A belt pulley outside a robot's wrist has to turn a mitre gear inside it, through one short shaft. Distances run outward from the wrist centre. The gear has 20 teeth of module 2, 8 mm wide. It lies from 15 to 37, has a 12 mm bore with a keyway for a 4 × 4 key, and is set by a 0.5 mm shim behind it. Two 6005 bearings (25 × 47 × 12) begin at 42 and 88 in a 47 mm housing bore. A lip seal for 25 mm runs between 104 and 111. The pulley has a 19 mm bore, a 6 × 6 key and a length of 28 from 114 on. The motor gives 14.3 N m at peak, both ways, at up to 3,000 rpm, in grease at the gear's end. 300 shafts are needed a year.

The gear's 12 mm bore sets the weakest place. With 2.5 mm lost to the keyway, 14.3 N m on the remaining 9.5 mm gives 16 × 14,300 / (π × 9.5³) = 85 MPa of shear, reversing. The teeth also bend the shaft. At their mean radius of 17.2 mm they push with 14,300 / 17.2 = 831 N, 16.8 mm from the keyway's end at 34, which gives 32 × 831 × 16.8 / (π × 9.5³) = 166 MPa. Together that makes √(166² + 3 × 85²) = 222 MPa. The keyway's end is also a notch. Reckoned on the full 12 mm, where the bending is 82 MPa and the shear 42 MPa, it raises them about 3 and 1.8 times, to 246 and 76 MPa, together √(246² + 3 × 76²) = 279 MPa. Heat-treated 42CrMo4 bears about 450 MPa of alternating bending as a smooth bar, so it carries that 1.6 times. At the gear's shoulder, 20.3 mm from the teeth's push, the undercut for the grinding wheel leaves 11.6 mm. There the bending is 32 × 831 × 20.3 / (π × 11.6³) = 110 MPa and the shear 47 MPa. The undercut's radius raises them about 2.5 and 1.8 times, to 275 and 85 MPa, together √(275² + 3 × 85²) = 312 MPa. The steel carries that 1.4 times, the least anywhere on the shaft.

The shaft is turned from bar and steps down from the middle to both ends, so each part slides on from its own side. A 30 mm collar from 54 to 88 keeps the two bearings apart. Their seats are 25.01 mm, a light press for the inner rings. The 25 mm shoulder at 37.5 backs the shim and the gear, and an M4 thread in the end takes the screw that pulls the gear home. The seal runs on the outer 25 mm length. Its lip wants 45 HRC or more and the heat-treated steel has only about 30, so the shaft is induction-hardened from 102 to 113 before grinding. The shaft ends at 141, 1 mm inside the pulley.

Both keyways are milled as closed pockets. All seats are then ground in one holding, so that gear, bearings and pulley run true to each other. The wheel cannot grind a sharp corner at a shoulder, and a crack would start there: a corner of 0.1 mm radius would raise the bending on the 12 mm seat about 3.5 times, in place of 2.5. So each of the four seats has an undercut at its shoulder, 0.2 mm deep and 2 mm long, with a radius of 0.4 mm, that also runs 0.1 mm deep into the shoulder's face. A larger radius would stand above the 12 mm seat and hold the square-edged shim off its shoulder.

The model, in FreeCAD:

```python
"""Cross shaft."""

import math
import FreeCAD as App
import Part
from FreeCAD import Vector

GRIP = 0.01  # the ring that is pressed (k5)
UNDERCUT = (0.2, 2, 0.1, 0.4)  # at a ground seat's shoulder: depth in the seat, length, depth in the shoulder's face, radius
PITCH = {3: 0.5, 4: 0.7, 5: 0.8, 6: 1, 8: 1.25, 10: 1.5, 12: 1.75, 16: 2, 20: 2.5, 36: 4}
KEY = {12: (4, 4, 2.5, 1.8), 14: (5, 5, 3, 2.3), 19: (6, 6, 3.5, 2.8), 24: (8, 7, 4, 3.3), 35: (10, 8, 5, 3.3)}  # DIN 6885 by shaft: width, height, depth in shaft, in hub
DRILL_POINT = 140


def tap_drill(size):
    return round(size - PITCH[size] + 0.01, 1)


def turned(points):
    """The round piece about z with the closed outline (radius, height)."""
    outline = [Vector(r, 0, z) for r, z in points]
    face = Part.Face(Part.makePolygon(outline + outline[:1]))
    return face.revolve(Vector(0, 0, 0), Vector(0, 0, 1), 360)


def tapped_hole(start, size, depth):
    """A blind hole up from the shaft's lower end, drilled past its thread."""
    radius, core = size / 2, tap_drill(size) / 2
    floor = start + depth + 3 * PITCH[size]
    tip = floor + core / math.tan(math.radians(DRILL_POINT / 2))
    return turned([(0, start), (radius, start), (radius, start + depth), (core, start + depth), (core, floor), (0, tip)])


WRIST_MOTOR_SHAFT = 19
BEARING = (25, 47, 12)
BEVEL_BACK, BEVEL_FRONT = 37, 15  # the mitre gears' faces from the wrist centre
SHIM = (12, 18, 0.5)
CROSS_BEARINGS = (42, 88)  # where the cross shaft's bearings begin, from the wrist centre


def contour(start, steps, edge):
    """Radii and heights along a run of steps, every standing corner chamfered."""
    points = []
    for k, (diameter, end) in enumerate(steps):
        radius = diameter / 2
        before, after = (radius - steps[i][0] / 2 if 0 <= i < len(steps) else 9 for i in (k - 1, k + 1))
        points += [(radius - edge, start), (radius, start + edge)] if before > edge else [(radius, start)]
        points += [(radius, end - edge), (radius - edge, end)] if after > edge else [(radius, end)]
        start = end
    return points


def lathe_work(start, outside, edge=0.5):
    """The solid of a turned piece."""
    return turned(contour(start, outside, edge) + [(0, outside[-1][1]), (0, start)])


def undercuts(outside):
    """Room for the grinding wheel at each shoulder of a turned piece. It runs out at 15 degrees on the seat and at 8 on the shoulder's face."""
    deep, long, into, radius = UNDERCUT
    along, up, bend = radius - into, radius - deep, radius * math.sqrt(0.5)  # the radius' centre, from the shoulder and from the seat
    section = [(-into, up), (into, up + 14 * into), (long + 3.75 * deep, deep), (long - 3.75 * deep, -deep), (along, -deep), (along - bend, up - bend)]
    rooms = []
    for (before, shoulder), (after, _) in zip(outside, outside[1:]):
        seat, side = min(before, after) / 2, 1 if before > after else -1
        points = [Vector(seat + v, 0, shoulder + side * u) for u, v in section]
        arc = Part.Arc(points[4], points[5], points[0]).toShape()
        outline = Part.Wire(Part.makePolygon(points[:5]).Edges + [arc])
        rooms.append(Part.Face(outline).revolve(Vector(0, 0, 0), Vector(0, 0, 1), 360))
    return rooms


def shaft_keyway(shaft, middle, length):
    """As a pocket, on the shaft's +x side."""
    width, _, depth, _ = KEY[shaft]
    x, r = shaft / 2 - depth, width / 2
    low, high = middle - length / 2 + r, middle + length / 2 - r
    outline = Part.Wire([
        Part.LineSegment(Vector(x, r, low), Vector(x, r, high)).toShape(),
        Part.Arc(Vector(x, r, high), Vector(x, 0, high + r), Vector(x, -r, high)).toShape(),
        Part.LineSegment(Vector(x, -r, high), Vector(x, -r, low)).toShape(),
        Part.Arc(Vector(x, -r, low), Vector(x, 0, low - r), Vector(x, r, low)).toShape(),
    ])
    return Part.Face(outline).extrude(Vector(depth + 1, 0, 0))


PULLEY_SEAT, PULLEY_LENGTH = 114, 28
BEVEL_BORE = 12
JOURNAL = BEARING[0] + GRIP
START = BEVEL_FRONT + 0.5
CROSS_SHAFT = [(BEVEL_BORE, BEVEL_BACK + SHIM[2]), (JOURNAL, CROSS_BEARINGS[0] + BEARING[2]), (30, CROSS_BEARINGS[1]), (JOURNAL, PULLEY_SEAT), (WRIST_MOTOR_SHAFT, PULLEY_SEAT + PULLEY_LENGTH - 1)]

BEVEL_KEY = shaft_keyway(BEVEL_BORE, 26, 16)
PULLEY_KEY = shaft_keyway(WRIST_MOTOR_SHAFT, PULLEY_SEAT + 14, 20)
BEVEL_END_THREAD = tapped_hole(START, 4, 12)

shaft = lathe_work(START, CROSS_SHAFT)
for room in undercuts(CROSS_SHAFT) + [BEVEL_END_THREAD, BEVEL_KEY, PULLEY_KEY]:
    shaft = shaft.cut(room)

result = shaft
Part.show(result)
```
